Between a drone's narrow arm and its round motor goes a piece that carries 70 N of lift and 1.27 N m of motor torque. The arm's flat top is 8 mm wide and has two M3 threads, 5 mm to either side of the motor's axis along the arm. The motor's base, 32 mm across, has four M4 threads on a 25 mm circle, at 45° to the arm, and its underside stands 3.5 mm above the arm. It has four curved vents, 5.6 mm wide at 12 mm radius, two along the arm and two across it. Three leads of 1.8 mm come down about 12 mm inboard of the axis, in one silicone sleeve 4.8 mm across. An open landing leg also pushes up with 49 N against the underside, level with a plane 0.5 mm below the arm's top, with a flat that runs from 14.7 to 18.2 mm inboard and lies 4.5 to 7.5 mm beside the arm's middle. Outdoor use; plan for 2,000 a year.

The leg decides the diameter. The near end of its flat reaches √(14.7² + 7.5²) = 16.5 mm from the axis, so the disc is 35 mm across and covers that end with 1 mm to spare. The rest of the flat runs out past the rim, but about 5 mm² bear, and 49 N on them is only 10 MPa.

It is 4 mm thick. A slot 8.1 wide and 0.5 deep sits over the arm and takes the motor's torque as a key, so the two M3 screws only hold the seat down. They are countersunk, because the motor's base lies flat on top of them. The four M4 screws come up from below through 4.3 mm holes beside the arm.

Two curved openings, 5.6 mm wide at 12 mm radius, lie along the arm. The leads go down through the inboard one. Two further 4.3 mm holes lie across the arm.

Loads are modest, so 6061-T6 is enough. I mill it from both sides and anodise it all over, since it has no threads to mask. The upper edge is chamfered by 0.6.

The part in FreeCAD (millimetres):

```python
"""Motor seat: x along the arm from the motor's axis, z up from the seat's underside, which lies 0.5 below the arm's top."""

import math
import FreeCAD as App
import Part
from FreeCAD import Vector


def cos(a):
    return math.cos(math.radians(a))


def sin(a):
    return math.sin(math.radians(a))


def polar(r, a, about=(0, 0)):
    return (about[0] + r * cos(a), about[1] + r * sin(a))


M3_CLEAR = 3.2
M4_CLEAR = 4.3
ARM_T = 8
SEAT_SCREW_X = 5
SEAT_D, SEAT_T, SEAT_KEY, SEAT_PLAY, SEAT_CHAMFER = 35, 4, 0.5, 0.1, 0.6
MOTOR_PCD, KIDNEY_R, KIDNEY_W, KIDNEY_ARC = 25, 12, 5.6, 30  # four M4 and four vents
MOTOR_SCREWS = [polar(MOTOR_PCD / 2, 45 + 90 * k) for k in range(4)]
SEAT_VENTS = [(0, side * KIDNEY_R) for side in (1, -1)]
COUNTERSINK_D = 6.8  # ISO 10642 M3


def kidneys(count=4):
    """The vents of seat and base; the leads leave through the inboard one."""
    faces = []
    for k in range(count):
        mid = 360 * k / count
        start, end = mid - KIDNEY_ARC / 2, mid + KIDNEY_ARC / 2
        inner, outer = KIDNEY_R - KIDNEY_W / 2, KIDNEY_R + KIDNEY_W / 2
        points = [
            polar(outer, start),
            polar(outer, mid),
            polar(outer, end),
            polar(KIDNEY_W / 2, end + 90, polar(KIDNEY_R, end)),
            polar(inner, end),
            polar(inner, mid),
            polar(inner, start),
            polar(KIDNEY_W / 2, start - 90, polar(KIDNEY_R, start)),
        ]
        points = [Vector(x, y, 0) for x, y in points]
        points.append(points[0])
        edges = [Part.Arc(*points[i:i + 3]).toShape() for i in range(0, 8, 2)]
        faces.append(Part.Face(Part.Wire(edges)))
    return faces


vents = kidneys(2)
seat = Part.makeCylinder(SEAT_D / 2, SEAT_T)
rim = [e for e in seat.Edges if abs(e.CenterOfMass.z - SEAT_T) < 1e-4]
seat = seat.makeChamfer(SEAT_CHAMFER, rim)

key_l, key_w = SEAT_D + 2, ARM_T + SEAT_PLAY
seat = seat.cut(Part.makeBox(key_l, key_w, SEAT_KEY, Vector(-key_l / 2, -key_w / 2, 0)))  # keyed on the arm

for vent in vents:
    seat = seat.cut(vent.extrude(Vector(0, 0, SEAT_T)))

for x, y in MOTOR_SCREWS + SEAT_VENTS:
    seat = seat.cut(Part.makeCylinder(M4_CLEAR / 2, SEAT_T + 2, Vector(x, y, -1)))

sink_depth = (COUNTERSINK_D - M3_CLEAR) / 2  # 90 degree head
for side in (1, -1):
    x = side * SEAT_SCREW_X
    seat = seat.cut(Part.makeCylinder(M3_CLEAR / 2, SEAT_T + 2, Vector(x, 0, -1)))
    seat = seat.cut(Part.makeCone(M3_CLEAR / 2, COUNTERSINK_D / 2, sink_depth, Vector(x, 0, SEAT_T - sink_depth)))

result = seat
Part.show(result)
```
